Inside a valve coil's cable plug, this part holds the circuit board and guides the coil's blades into its contacts. We need 40,000 a year.

Datum: screw axis at the housing's rim, Z up, X towards the cable, whose wires enter at Z 16.

- Housing: 24 mm square inside at Z 0, narrowing 0.5° per side. Each wall has a groove 6 mm wide, 12.27 mm from the axis at Z 2.2. Its boss ends at Z 22.2. Its rim must meet the gasket first.
- Board: 21.2 mm square, 1.6 mm thick, underside at Z 13, central hole 6.3 mm. Plugging in pushes it up.
- Contacts: 9 mm from the axis at +X, +Y and -Y, down to Z 1.7. Blades 6.3 x 0.8 mm enter from below, broad sides facing the axis.
- Varistor: 9 mm across, 3.4 mm thick, centred at X -9, Z 7.
- Terminal shanks: 3.8 mm, at (-7.5, ±7.5) and (7.5, 7.5), down to Z 11.1.
- M3 screw: 0.4 N·m, clamping through the boss.

Supply is 24 V; the board may reach 110 °C.

Live contacts and a hot board call for a stiff, flame-retardant insulator: glass-filled PA6, V0 grade, injection moulded as an open cup.

The board lies on four corner ledges and two crossed webs. The webs also stand between the contacts, and stop 0.9 mm short of the terminal shanks. Two barbs reach 0.35 mm over the board's edges and hold it down during plugging. A window in the sole below each barb lets a mould pin form its underside.

A central tower carries the screw's clamping force, about 0.4 / (0.2 × 0.003) = 667 N. On its 17.3 mm² top that is 38 MPa at most.

Two nubs snap into the housing's grooves. The mould parts at their crests, so they need no slide. The sole stands at Z 0.2, which lets the housing's rim reach the gasket first.

The varistor would sit only 0.05 mm from the back wall, so a round window gives it room. A notch above the board admits the wires. It faces the cable in only one of the four possible positions.

CAD program (CadQuery, mm):

```python
"""Contact carrier. A cup with plain walls, in which board and terminals lie sunk; the mould parts at the crest of the nubs."""

from math import radians, tan
import cadquery as cq

DRAFT = 0.5
SLOPE = tan(radians(DRAFT))
EDGE = 0.4  # height of the barbs' blunt tips; also extends the windows below them inward
M3_CLEAR = 3.4
BLADE_R = 9
PLUG_H = 27
PLUG_ROOM = 24
PLUG_ROOM_R = 1.2
PLUG_WALL = 1.6
WELL_DEPTH = 3.2
CABLE_HOLE = 9
CARRIER_W, CARRIER_H, CARRIER_FLOOR, CARRIER_ROOM, TOWER_D = 23.8, 17, 1.4, 21.4, 6
TOWER_H = PLUG_H - PLUG_WALL - WELL_DEPTH  # the screw clamps through the tower
SOLE_Z = 0.2  # the carrier stands back, so the housing's rim squeezes the gasket first
NUB_W = 5
NUB_Z = 2.2
NUB_TIP = 12.25
NUB_LEAD, NUB_HOLD = 15, 30  # angles of their flanks
WEB, WEB_R, LEDGE, BLADE_SLOT = 1.1, 7.8, 1.3, (1.1, 7)
HOOK_X, HOOK_W, HOOK_TIP, SHUT_OFF = 2.5, 2.6, 10.25, 3  # two barbs inside the walls keep the board in the carrier
POLES = (90, -90, 0)  # sides of contacts 1, 2 and earth
BOARD_T = 1.6
BOARD_Z = 13
BOARD_TOP = BOARD_Z + BOARD_T
HOOK_Z = BOARD_TOP + 0.1
VARISTOR_D = 9
VARISTOR_X = -9
VARISTOR_Z = 7
WINDOW_FLARE = 0.9


def turned(body, angle):
    """The body, turned about z."""
    return body.rotate((0, 0, 0), (0, 0, 1), angle)


def flared(length, width, z0, z1, angle=DRAFT):
    """A block of the given size at z0, which widens towards z1 and keeps its sharp corners."""
    growth = 2 * abs(z1 - z0) * tan(radians(angle))
    return cq.Workplane("XY", origin=(0, 0, z1)).rect(length + growth, width + growth).extrude(z0 - z1, taper=angle)


def nub(tip, width):
    """A catch on the y side, with a flat lead-in above and a steeper flank below."""
    root = tip - 0.5
    return (
        cq.Workplane("YZ")
        .polyline([(root, NUB_Z - 0.5 / tan(radians(NUB_HOLD))), (tip, NUB_Z), (root, NUB_Z + 0.5 / tan(radians(NUB_LEAD)))])
        .close()
        .extrude(width / 2, both=True)
    )


def sole_windows():
    """A window in the carrier's sole under each barb, for the pin that forms it."""
    outlines = []
    for z, grown in ((0, 0.2 + HOOK_Z * tan(radians(SHUT_OFF))), (HOOK_Z, 0.2)):
        inner, outer = HOOK_TIP - EDGE - grown, CARRIER_ROOM / 2 + (2 * HOOK_Z - z) * SLOPE
        outline = cq.Workplane("XY", origin=(HOOK_X, (inner + outer) / 2, z)).rect(HOOK_W + 2 * grown, outer - inner)
        outlines.append(outline.val())
    side = cq.Workplane(obj=cq.Solid.makeLoft(outlines, True))
    return side.union(turned(side, 180))


def varistor_window(reach):
    """The round, countersunk window in the carrier's back wall, and that much room outside it."""
    back, r = -PLUG_ROOM / 2, VARISTOR_D / 2
    return (
        cq.Workplane("XZ", origin=(0, 0, VARISTOR_Z))
        .polyline([
            (back - reach, 0),
            (back - reach, r + WINDOW_FLARE),
            (back, r + WINDOW_FLARE),
            (back + WINDOW_FLARE, r),
            (VARISTOR_X - 1, r),
            (VARISTOR_X - 1, 0),
        ])
        .close()
        .revolve(360, (0, 0), (1, 0))
    )


wall = CARRIER_ROOM / 2 + 0.2
hook = (
    cq.Workplane("YZ", origin=(HOOK_X, 0, 0))
    .polyline([(HOOK_TIP, HOOK_Z), (wall, HOOK_Z), (wall, CARRIER_H), (HOOK_TIP, HOOK_Z + EDGE)])
    .close()
    .extrude(HOOK_W / 2, both=True)
)

waist = cq.Sketch().rect(CARRIER_W, CARRIER_W).vertices().fillet(PLUG_ROOM_R)
parting = cq.Workplane("XY", origin=(0, 0, NUB_Z))
carrier = parting.placeSketch(waist).extrude(CARRIER_H - NUB_Z, taper=DRAFT)
carrier = carrier.union(parting.placeSketch(waist).extrude(SOLE_Z - NUB_Z, taper=DRAFT))

# the board lies on four corner ledges and the webs between the contacts
carrier = carrier.cut(flared(CARRIER_ROOM, CARRIER_ROOM - 2 * LEDGE, CARRIER_FLOOR, BOARD_Z))
carrier = carrier.cut(flared(CARRIER_ROOM - 2 * LEDGE, CARRIER_ROOM, CARRIER_FLOOR, BOARD_Z))
tray = CARRIER_ROOM + 2 * (BOARD_Z - CARRIER_FLOOR) * SLOPE
carrier = carrier.cut(
    cq.Workplane("XY", origin=(0, 0, BOARD_Z))
    .placeSketch(cq.Sketch().rect(tray, tray).vertices().fillet(0.5))
    .extrude(CARRIER_H - BOARD_Z, taper=-DRAFT)
)

# a notch for the cable
carrier = carrier.cut(flared(CABLE_HOLE / 2, CABLE_HOLE, BOARD_TOP, CARRIER_H, SHUT_OFF).translate((CARRIER_W / 2, 0, 0)))

for angle in (0, 180):
    carrier = carrier.union(turned(hook, angle)).union(turned(nub(NUB_TIP, NUB_W), angle))
carrier = carrier.cut(sole_windows()).cut(varistor_window(1))

for angle in (45, 135):
    carrier = carrier.union(turned(flared(2 * WEB_R, WEB, BOARD_Z, CARRIER_FLOOR), angle))

tower = cq.Solid.makeCone(TOWER_D / 2 + 0.1, TOWER_D / 2 - 0.1, TOWER_H - CARRIER_FLOOR, cq.Vector(0, 0, CARRIER_FLOOR))
bore = cq.Solid.makeCone(M3_CLEAR / 2 + TOWER_H * SLOPE, M3_CLEAR / 2, TOWER_H)
carrier = carrier.union(cq.Workplane(obj=tower)).cut(cq.Workplane(obj=bore))

slot = cq.Workplane("XY", origin=(BLADE_R, 0, 0)).box(*BLADE_SLOT, CARRIER_FLOOR, centered=(True, True, False))
for side in POLES:
    carrier = carrier.cut(turned(slot, side))

result = carrier
```
